Centre body of an electric flying-wing drone; 40 a year. Millimetres: x left, y aft, z up.

- Outside: aerofoil to x ±71 (y -224.5 to 311, 13.5% thick), then flanks to wing roots at x ±142 (y -62.5 to 179, 11%). A tail continues it behind y 135.
- Wings: loose carbon tubes cross at y 55, z 4 (12 mm) and y 115, z 1.5 (6 mm). M3 screws come from below at x ±150, y -12 and 38. Each wing brings 22 N, 158 outside its root.
- Floating connectors, 32 x 10, at y 86.5, z 2.
- Equipment plate, 122 x 225, enters from below; six M3 at x ±56.5, y -156, -60, 28, top face z 29.
- Hatch: latches at x ±30, y 46.
- Camera: M3 at x ±18, y -195, z 8, behind a curved window 16 x 1.
- Right flank: power key 24 x 13.5 at y -106.5, z 15; 8 mm button.
- Build chamber 350 x 350 x 420.

Forty a year won't pay for moulds, so I print the body in PA12. It stands nose down, 366 mm high, and the powder leaves through the belly and the open rear.

The skin is 1 mm, stiffened by five ring frames. The two tubes run right across, so equal bending from the wings balances in the carbon. Their sleeves pass through each flank and are reamed 0.1 mm over size. Two tongues per side, 14 x 12 x 7 mm, enter the wing and hold flanged inserts for its screws.

The belly opening is 124 x 229 mm, which lets the equipment plate through with 1 mm at each side. A recessed ledge, 1.3 mm thick, runs round it to carry the hatch, with a window for each latch. At the rear a collar 6 mm long aligns the tail and gives it glue area. The key lies in a niche open to the side, so water runs out.

The part in FreeCAD (millimetres):

```python
"""Body."""

import math
import FreeCAD as App
import Part
from FreeCAD import Vector

LEFT, RIGHT = SIDES = (1, -1)
UP = Vector(0, 0, 1)
AFT = Vector(0, 1, 0)
AHEAD = Vector(0, -1, 0)
OUT = Vector(1, 0, 0)
INWARD = Vector(-1, 0, 0)
FAR = 600  # beyond the aircraft
CENTRE = (71, -224.5, 311, 0.135, 1)
ROOT = (142, -62.5, 179, 0.11, 0)
CREASE_X = CENTRE[0]
ROOT_X = ROOT[0]
CAMBER, REFLEX = 0.185, 0.78  # the mean line crosses the chord at 78%, which trims the tailless wing
TRAILING_EDGE = 1.0
BODY_SKIN = 1.0
WEB = 1.2
RIB = 0.9
END_RIB = 2
LEDGE = 2.4  # skin under the hatch and the window
BODY_RING = (WEB, 9, 0.75)
PRINT_PLAY = 0.5
SPAR_PLAY = 0.1  # in the reamed sleeves of the two spars
LEAD_IN = 0.5
INSERT_HOLE_L = 5.5
M3_INSERT_D = 4
M2_INSERT_D = 3
M2_BOSS = 6.4
SPLIT_Y = 135  # bonded seam between body and tail, which fit the printer one at a time
SPIGOT, SPIGOT_L, SPIGOT_Z = (112, 30, 10), 6, 3  # width, height, corner radius
FLANK_PORT = (100, 1.5, 48, 14)  # x, z, length, height
BODY_FRAMES = (-125, -60, 0, 55, 115)
BODY_WINDOWS = [(-155, 8, 56, 30), (-92, 12, 56, 50), (-30, 12, 50, 52), (24, 10, 36, 46), (86.5, 5, 42, 40)]  # y, z, length, height
WINDOW_W, WINDOW_T, WINDOW_FLAT = 16, 1, 1.5
WINDOW_START, WINDOW_RISE = (-224.5, 1.5), 77.5
WINDOW_BENDS = [(19.5, 36), (78.5, 17.5)]  # outer radius, angle
OPENING = (62, -191, 38, 8)  # belly opening: half width, front, rear, corner radius
HATCH = (67, -196.5, 44.5, 12)
LATCH_X = 30
LATCH_Y = 46
LATCH_R = 5
LATCH_W = 14
LATCH_GAP = 0.1
HATCH_PAD, HATCH_PAD_Y, HATCH_PAD_ROOM = (30, 4, 2), 41.6, 1.4  # a foam strip between the latches, squeezed by 30%, presses the barbs onto the ledge
NICHE_X, NICHE_Z, NICHE_W, KEY_WAY_X = -98, 4, 30, -66  # the key's niche: back wall, floor, width; inner end of its guide
KEY_SHANK = (35, 24, 13.5)
SWITCH_SPOT, SWITCH_D, SWITCH_PANEL = (0.4, 0.3), 8, (1, 3)  # shares of the flank's width and of its chord; depths under the skin
GUIDE_X, GUIDE_SLOT, GUIDE_LOW, GUIDE_HIGH = 66.5, (5, 11), -8, 16  # cable guides along each wall, under and over the main spar
GUIDES = [(-125, GUIDE_LOW), (0, GUIDE_LOW), (0, GUIDE_HIGH)]
MAIN_SPAR = (55, 4, 12, 10, 455)  # y, z, outside, bore, length
REAR_SPAR = (115, 1.5, 6, 4, 675)
SPARS = (MAIN_SPAR, REAR_SPAR)
SLEEVE_L = ROOT_X - CREASE_X + WEB
TONGUE_ROWS, TONGUE_Z, TONGUE = (-12, 38), 0, (14, 12, 7)  # length, width, height
WING_SCREW_X = ROOT_X + 8
WING_SCREWS = [Vector(WING_SCREW_X, y, TONGUE_Z) for y in TONGUE_ROWS]
INSERT_FLANGE = (6, 0.5)
PLUG_Y = 86.5
PLUG_Z = 2
PLUG_BODY = (32, 10, 10)
FLOAT, EARS, EAR_PITCH, EAR_SEAT = 0.4, (46, 7, 1.8), 39.6, 4.2  # each way; length, width, thickness; depth under the root face
DECK_Z = 27
DECK_T = 2
DECK_SCREW_X, DECK_ROWS = 56.5, (-156, -60, 28)
DECK_SCREWS = [(s * DECK_SCREW_X, y) for y in DECK_ROWS for s in SIDES]
SPACER_L, PCB_T = 5, 1.6
BOARD_AT = (-15, -96.5)
XT90_BODY = (24.6, 20.9, 10.5)
XT90_Y = -10
CAMERA_Y = -195
CAMERA_Z = 8
BRACKET_SCREW_X = 18
BOARD_Z = DECK_Z - SPACER_L  # back of the power board
PARTS_Z = BOARD_Z - PCB_T
KEY_Y, KEY_Z = BOARD_AT[1] + XT90_Y, PARTS_Z - XT90_BODY[2] / 2


def skin_point(station, turn):
    """A point of a station's airfoil: turn runs from -1 (trailing edge, below) through 0 (nose) to 1."""
    x, nose, tail, thickness, rise = station
    chord, u = tail - nose, turn ** 2
    half = 5 * thickness * chord * (0.2969 * u ** 0.5 - 0.126 * u - 0.3516 * u ** 2 + 0.2843 * u ** 3 - 0.1036 * u ** 4)  # NACA four-digit
    mean = CAMBER * chord * u * (1 - u) * (1 - u / REFLEX) + rise * (1 - u)
    return Vector(x, nose + u * chord, mean + math.copysign(half + TRAILING_EDGE / 2 * u, turn))


def turn_at(share):
    return math.sqrt(share)


def surface_z(station, y, side):
    """Height of the upper (1) or lower (-1) surface."""
    return skin_point(station, side * turn_at((y - station[1]) / (station[2] - station[1]))).z


def line(a, b):
    return Part.LineSegment(a, b).toShape()


def arc(a, b, c):
    return Part.Arc(a, b, c).toShape()


def airfoil(station, wall=0, last=1, toward=None):
    """A station's section, or what lies a wall's thickness inside it where the skin runs on toward another station."""
    points = []
    for turn in (k / 20 * turn_at(last) for k in range(-20, 21)):
        point = skin_point(station, turn)
        if wall:
            along = skin_point(station, turn + 0.001) - skin_point(station, turn - 0.001)
            inward = Vector(0, along.z, -along.y).normalize()
            lean = (skin_point(toward, turn) - point).dot(inward) / (toward[0] - station[0]) if toward else 0
            point = point + inward * (wall * math.hypot(1, lean))
        points.append(point)
    curve = Part.BSplineCurve()
    curve.interpolate(Points=points, Parameters=[float(i) for i in range(len(points))])
    return Part.Wire([curve.toShape(), line(points[-1], points[0])])


def opposite(station):
    return (-station[0], *station[1:])


def lofted(*sections):
    return Part.makeLoft(list(sections), True, True)


def body_form():
    return lofted(*map(airfoil, (opposite(ROOT), opposite(CENTRE), CENTRE, ROOT)))


def centre_room(wall, last=0.9, half=CREASE_X):
    return lofted(*(airfoil((s * half, *CENTRE[1:]), wall, last) for s in SIDES))


def flank_room(side, skin):
    inner, outer = (CENTRE, ROOT) if side == LEFT else (opposite(CENTRE), opposite(ROOT))
    return lofted(airfoil(inner, skin, 0.965, outer), airfoil(outer, skin, 0.965, inner))


def block(x0, x1, y0, y1, z0, z1):
    corner = Vector(min(x0, x1), min(y0, y1), min(z0, z1))
    return Part.makeBox(abs(x1 - x0), abs(y1 - y0), abs(z1 - z0), corner)


def rod(start, way, d, length):
    return Part.makeCylinder(d / 2, length, Vector(*start), way)


def bore(mouth, way, d, length, lead_in=LEAD_IN):
    """A hole with a lead-in chamfer at its mouth."""
    return rod(mouth, way, d, length).fuse(Part.makeCone(d / 2 + lead_in, d / 2, lead_in, Vector(*mouth), way))


def insert_hole(mouth, way, d=M3_INSERT_D):
    return bore(mouth, way, d, INSERT_HOLE_L, 0.3)


def across(x):
    """The plane of a rib: its x is the aircraft's y, its y the aircraft's z."""
    return Vector(x, 0, 0), AFT, UP


def athwart(y):
    """The plane of a frame: its x and y are the aircraft's x and z, and it faces ahead."""
    return Vector(0, y, 0), OUT, UP


def rounded_prism(plane, centre, width, height, corner, amount):
    """A prism over a rounded rectangle on a plane (origin, x and y direction)."""
    origin, x_dir, y_dir = plane
    middle = origin + x_dir * centre[0] + y_dir * centre[1]
    a, b = width / 2, height / 2
    inset = corner * (1 - math.sqrt(0.5))
    corners = []
    for sx, sy in ((1, 1), (-1, 1), (-1, -1), (1, -1)):
        spots = [(a, b - corner), (a - inset, b - inset), (a - corner, b)]
        if sx * sy < 0:
            spots.reverse()
        corners.append([middle + x_dir * (sx * u) + y_dir * (sy * v) for u, v in spots])
    edges = []
    for i, spots in enumerate(corners):
        edges.append(arc(*spots))
        following = corners[(i + 1) % 4][0]
        if (following - spots[2]).Length > 1e-6:
            edges.append(line(spots[2], following))
    return Part.Face(Part.Wire(edges)).extrude(x_dir.cross(y_dir) * amount)


def plan(outline, z0, z1):
    """A prism over an outline (half width, front, rear, corner radius)."""
    half, front, rear, corner = outline
    return rounded_prism((Vector(0, 0, z0), OUT, AFT), (0, (front + rear) / 2), 2 * half, rear - front, corner, z1 - z0)


def root_pocket(way, *steps):
    """Room for one half of the wing connector, from the root face inward (-1) or outward (1). A step is: width, height, depth, play."""
    seats = [rounded_prism(across(ROOT_X), (PLUG_Y, PLUG_Z), width + play, height + play, 2, way * depth)
             for width, height, depth, play in steps]
    return seats[0].fuse(seats[1:]).removeSplitter()


def key_prism(x0, x1, grow):
    """The section of the arming key's shank, between two places along the span."""
    return rounded_prism(across(x0), (KEY_Y, KEY_Z), KEY_SHANK[1] + 2 * grow, KEY_SHANK[2] + 2 * grow, 1.5 + grow, x1 - x0)


def both_sides(shape):
    return [shape, shape.mirror(Vector(0, 0, 0), OUT)]


def window_band(outside, inside, width, past=0):
    """The nose window's curve as a solid between two depths under the skin, and longer by past at each end."""
    spot, heading = Vector(-width / 2, *WINDOW_START), WINDOW_RISE
    ahead = lambda degrees: Vector(0, math.cos(math.radians(degrees)), math.sin(math.radians(degrees)))
    marks = [(spot - ahead(heading) * past, heading)]
    for radius, angle in WINDOW_BENDS:
        centre = spot + ahead(heading) * WINDOW_FLAT + ahead(heading - 90) * radius
        marks += [(centre + ahead(h + 90) * radius, h) for h in (heading, heading - angle / 2, heading - angle)]
        spot, heading = marks[-1]
    marks.append((spot + ahead(heading) * (WINDOW_FLAT + past), heading))
    outer, inner = ([p + ahead(h - 90) * depth for p, h in marks] for depth in (outside, inside))
    inner.reverse()
    edges = []
    for p, following in ((outer, inner), (inner, outer)):
        edges += [line(p[0], p[1]), arc(*p[1:4]), line(p[3], p[4]), arc(*p[4:7]), line(p[6], p[7])]
        edges.append(line(p[7], following[0]))
    return Part.Face(Part.Wire(edges)).extrude(OUT * width)


def belly(y, depth=0):
    """A point in the side view, at a depth inside the lower skin."""
    return y, surface_z(CENTRE, y, -1) + depth


def flank_plane(share_across, share):
    """Origin and normal of the plane that touches the top of the right flank."""
    inner, outer = (skin_point(opposite(station), turn_at(share)) for station in (CENTRE, ROOT))
    return inner + (outer - inner) * share_across, AFT.cross(outer - inner).normalize()


SWITCH_ORIGIN, SWITCH_WAY = flank_plane(*SWITCH_SPOT)
SWITCH_SEAT, SWITCH_BACK = (SWITCH_ORIGIN - SWITCH_WAY * depth for depth in SWITCH_PANEL)
FLOAT_SEATS = [Vector(ROOT_X - EAR_SEAT, PLUG_Y + s * EAR_PITCH / 2, PLUG_Z) for s in SIDES]


def niche(grow):
    """The step in the right flank in which the key's ring lies. It is open to the side, so rain runs out."""
    height = 60
    return rounded_prism(across(NICHE_X + grow), (KEY_Y, NICHE_Z - grow + height / 2), NICHE_W + 2 * grow, height, 4 + grow, -60)


def bulkhead(y, way):
    """The wall on one side of the seam, with a powder port in each flank."""
    x, z, length, height = FLANK_PORT
    wall = block(-FAR / 2, FAR / 2, y, y + way * WEB, -FAR / 2, FAR / 2)
    return wall.cut([rounded_prism(athwart(y), (s * x, z), length, height, height / 2, -way * WEB) for s in SIDES])


def spigot(grow, y0, y1):
    width, height, corner = SPIGOT
    return rounded_prism(athwart(y0), (0, SPIGOT_Z), width + 2 * grow, height + 2 * grow, corner + grow, y0 - y1)


def hollow(skin, ring, frames, windows):
    """The room in the centre section and both flanks, less the ring frames and the pierced webs under the creases."""
    thick, depth, last = ring
    core = centre_room(depth, last, CREASE_X + 1)
    rings = [block(-FAR, FAR, y - thick / 2, y + thick / 2, -FAR, FAR).cut(core) for y in frames]
    room = centre_room(skin, 0.99, CREASE_X - WEB).cut(rings)
    room = room.fuse([flank_room(side, skin) for side in SIDES])
    room = room.cut(both_sides(block(ROOT_X - END_RIB, FAR, -FAR, FAR, -FAR, FAR)))
    openings = [rounded_prism(across(side * CREASE_X), (y, z), length, height, min(length, height) / 3, -side * WEB)
                for side in SIDES for y, z, length, height in windows]
    return room.fuse(openings)


def cable_guides(y, z):
    width, height = GUIDE_SLOT
    guide = block(GUIDE_X - width / 2 - 1.5, CREASE_X - WEB / 2, y - 1.5, y + 1.5, z - height / 2 - 1.5, z + height / 2 + 1.5)
    guide = guide.cut(rounded_prism(athwart(y + 2), (GUIDE_X, z), width, height, 1, 4))
    return both_sides(guide)


HATCH_PAD_Z = belly(HATCH_PAD_Y, BODY_SKIN + HATCH_PAD_ROOM)[1]


def pad_pocket(grow, above):
    """The room of the hatch's foam strip in the rear ledge, or the boss round it."""
    half_length, half_width = HATCH_PAD[0] / 2 + grow, HATCH_PAD[1] / 2 + grow
    return block(-half_length, half_length, HATCH_PAD_Y - half_width, HATCH_PAD_Y + half_width, -40, HATCH_PAD_Z + above)


ledges = block(-CREASE_X + WEB, CREASE_X - WEB, HATCH[1] - 3, HATCH[2] + 2, -FAR, -5)
ledges = ledges.fuse([
    *both_sides(block(LATCH_X - LATCH_W, LATCH_X + LATCH_W, HATCH[2], MAIN_SPAR[0], -FAR, -5)),
    block(-WINDOW_W / 2 - 3, WINDOW_W / 2 + 3, -FAR, OPENING[1] - 1, -3, FAR),
]).removeSplitter()
ledges = ledges.cut(centre_room(LEDGE))

behind_seam = block(-FAR, FAR, SPLIT_Y, FAR, -FAR, FAR)
room = hollow(BODY_SKIN, BODY_RING, BODY_FRAMES, BODY_WINDOWS)
room = room.cut(behind_seam)
room = room.cut(bulkhead(SPLIT_Y, -1))
room = room.cut([ledges, pad_pocket(PRINT_PLAY / 2 + WEB, WEB)])
for y, z, d, _, _ in SPARS:  # sleeves and shear webs through the flanks
    room = room.cut(both_sides(rod((CREASE_X - WEB, y, z), OUT, d + SPAR_PLAY + 2 * WEB, FAR)))
    room = room.cut(both_sides(block(CREASE_X, FAR, y - RIB / 2, y + RIB / 2, -FAR, FAR)))
for y in TONGUE_ROWS:
    room = room.cut(both_sides(block(ROOT_X - 5, FAR, y - TONGUE[1], y + TONGUE[1], -FAR, FAR)))
room = room.cut(both_sides(block(ROOT_X - EAR_SEAT - WEB, FAR, MAIN_SPAR[0], REAR_SPAR[0], -FAR, FAR)))
room = room.cut([boss for spot in FLOAT_SEATS for boss in both_sides(rod(spot, INWARD, M2_BOSS, INSERT_HOLE_L + 1))])
room = room.cut([rod((x, y, DECK_Z + DECK_T), UP, 8, 40) for x, y in DECK_SCREWS])
room = room.cut([rod((s * BRACKET_SCREW_X, CAMERA_Y, CAMERA_Z), AHEAD, 8, 40) for s in SIDES])
room = room.cut([rod(SWITCH_BACK, SWITCH_WAY, 18, 10), niche(WEB), key_prism(NICHE_X, KEY_WAY_X, PRINT_PLAY + BODY_SKIN)])
for y, z in GUIDES:
    room = room.cut(cable_guides(y, z))

rebate = plan(HATCH, -40, -5).cut(centre_room(BODY_SKIN + 0.1))

body = body_form().cut(behind_seam)
collar = spigot(0, SPLIT_Y - WEB, SPLIT_Y + SPIGOT_L)
collar = collar.makeChamfer(0.4, [e for e in collar.Edges if e.CenterOfMass.y > SPLIT_Y + SPIGOT_L - 0.01])
body = body.fuse(collar)
body = body.cut([room, spigot(-WEB, SPLIT_Y - 2 * WEB, SPLIT_Y + SPIGOT_L)])
# belly opening, with the hatch's rebate, a window for each latch and a pocket for the foam strip
body = body.cut(rebate)
body = body.cut(plan(OPENING, -40, -5))
half = LATCH_W / 2 + PRINT_PLAY
body = body.cut(both_sides(block(LATCH_X - half, LATCH_X + half, LATCH_Y - LATCH_R, LATCH_Y + LATCH_R + LATCH_GAP, -40, -5)))
body = body.cut(pad_pocket(PRINT_PLAY / 2, 0))
# nose window
body = body.cut(window_band(-3, WINDOW_T + 0.05, WINDOW_W + PRINT_PLAY, PRINT_PLAY / 2))
body = body.cut(window_band(0, 5, WINDOW_W - 4, -1.2))
# wing joints
length, width, height = TONGUE
for spot in WING_SCREWS:
    tongue = block(ROOT_X, ROOT_X + length, spot.y - width / 2, spot.y + width / 2, TONGUE_Z, TONGUE_Z + height)
    tongue = tongue.makeChamfer(1, [e for e in tongue.Edges if e.CenterOfMass.x > ROOT_X + length - 0.01])
    tongue = tongue.cut([rod(spot, UP, INSERT_FLANGE[0] + PRINT_PLAY, INSERT_FLANGE[1]), rod(spot, UP, M3_INSERT_D, INSERT_FLANGE[1] + INSERT_HOLE_L)])
    body = body.fuse(both_sides(tongue))
body = body.cut(both_sides(root_pocket(-1, (*PLUG_BODY, 2 * FLOAT + 0.2), (*EARS[:2], EAR_SEAT, 2 * FLOAT + 0.2))))
body = body.cut([hole for spot in FLOAT_SEATS for hole in both_sides(insert_hole(spot, INWARD, M2_INSERT_D))])
for y, z, d, _, _ in SPARS:
    body = body.cut(both_sides(bore((ROOT_X, y, z), INWARD, d + SPAR_PLAY, SLEEVE_L)))
# arming key and button, and inserts
body = body.cut([niche(0), key_prism(NICHE_X, KEY_WAY_X, PRINT_PLAY)])
body = body.cut([rod(SWITCH_BACK, SWITCH_WAY, SWITCH_D + 0.2, 10), rod(SWITCH_SEAT, SWITCH_WAY, 12, 10)])
body = body.cut([insert_hole((x, y, DECK_Z + DECK_T), UP) for x, y in DECK_SCREWS])
body = body.cut([insert_hole((s * BRACKET_SCREW_X, CAMERA_Y, CAMERA_Z), AHEAD) for s in SIDES])

result = body.removeSplitter()
Part.show(result)
```
